In a packaging machine a serrated blade cuts upright film across a seam. This part backs the film while the blade goes through.

Datum: the face of the post that carries it; heights from the base plate; x from the blade's plane.
- Post: 20 mm thick, with clearance holes for M5 at x -8, height 55, and x 8, height 180
- Film: 37 to 192 mm high, passing 24 mm from the post in one position and 36 mm in another, from either side
- Blade: 1.5 mm thick; its tips stop 16.5 mm from the post
- Foam pads beside the blade, out to x 9.25 each way, press the film on this part
- Force: 150 N
- The blade must need no adjustment
- 600 a year

The blade should touch nothing but film, so the anvil has a slot instead of a cutting edge. Its face stands 22 mm from the post, 2 mm clear of the nearer film. The tips then pass 5.5 mm beyond the face, into a slot 8 mm deep, and stop 2.5 mm short of its floor. At 4 mm wide, the slot leaves 1.25 mm each side of the blade, so nothing needs setting.

The bar is 32 mm wide with 6 mm chamfers, which lead the film on from either side. Between them a 20 mm face remains, enough for both pads. A length of 161 mm overlaps the film by 3 mm at each end.

Milled 6061 suits the light load and the long straight slot. The two M5 threads enter from the back, one each side of the slot, and miss it. Anodising keeps the rubbing face hard.

The part in build123d (millimetres):

```python
"""Knife anvil. The blade's teeth pierce the seam over its slot and touch nothing, so it needs no setting; its ramps lead the film past from either side.
The post's face lies on y = -28, the base plate on z = 0 and the blade's plane on x = 0."""

from build123d import *

FILM_W = 155
FILM_FOOT = 37
FILM_Z = FILM_FOOT + FILM_W / 2
POST_T = 20
ANVIL_POST_Y = -48
ANVIL_FACE = -6
KNIFE_L = FILM_W + 6
KNIFE_ANVIL_W = 32
KNIFE_SLOT = (4, 8)
KNIFE_RAMP = 6
KNIFE_ANVIL_SCREWS = [(-8, 55), (8, 180)]
PITCH = {3: 0.5, 4: 0.7, 5: 0.8, 6: 1, 8: 1.25}  # ISO metric coarse
UP = (0, 0, 1)
RIGHT = (1, 0, 0)
BACK = (0, 1, 0)
ADD, CUT, FOOT = Mode.ADD, Mode.SUBTRACT, (Align.CENTER, Align.CENTER, Align.MIN)


def at(x, y, z, way=UP, turn=0):
    """A place whose own z points along way, turned about it."""
    return Plane((x, y, z), x_dir=BACK if way[0] else RIGHT, z_dir=way).location * Rot(0, 0, turn)


def on(level, points, way=UP):
    """Points of a face square to way, in space: (x, y) for z, (x, z) for y, (y, z) for x."""
    return [(level, u, v) if way[0] else (u, level, v) if way[1] else (u, v, level) for u, v in points]


def block(x0, x1, y0, y1, z0, z1, mode=ADD):
    with Locations((x0, y0, z0)):
        Box(x1 - x0, y1 - y0, z1 - z0, align=(Align.MIN,) * 3, mode=mode)


def bosses(d, points, level, height, way=UP, mode=ADD):
    with Locations(*[at(*p, way) for p in on(level, points, way)]):
        Cylinder(d / 2, height, align=FOOT, mode=mode)


def holes(d, points, level, depth, way=UP):
    bosses(d, points, level, depth, way, CUT)


def cones(d0, d1, points, level, height, way=UP, mode=CUT):
    with Locations(*[at(*p, way) for p in on(level, points, way)]):
        Cone(d0 / 2, d1 / 2, height, align=FOOT, mode=mode)


def drilled(d, points, level, depth, way=UP):
    """Blind holes that end in the drill's point."""
    holes(d, points, level, depth, way)
    cones(d, 0, points, level + sum(way) * depth, 0.3 * d, way)


def tapped(d, points, level, depth, way=UP):
    """Blind threads, drilled three pitches deeper."""
    holes(d, points, level, depth, way)
    drilled(round(d - PITCH[d], 1), points, level, depth + 3 * PITCH[d], way)


ANVIL_Y = ANVIL_POST_Y + POST_T
KNIFE_Z = (FILM_Z - KNIFE_L / 2, FILM_Z + KNIFE_L / 2)

half, (width, depth) = KNIFE_ANVIL_W / 2, KNIFE_SLOT
with BuildPart() as part:
    block(-half, half, ANVIL_Y, ANVIL_FACE, *KNIFE_Z)
    chamfer(part.edges().filter_by(Axis.Z).group_by(Axis.Y)[-1], KNIFE_RAMP)
    block(-width / 2, width / 2, ANVIL_FACE - depth, ANVIL_FACE, *KNIFE_Z, CUT)
    tapped(5, KNIFE_ANVIL_SCREWS, ANVIL_Y, 12, BACK)

result = part.part
```
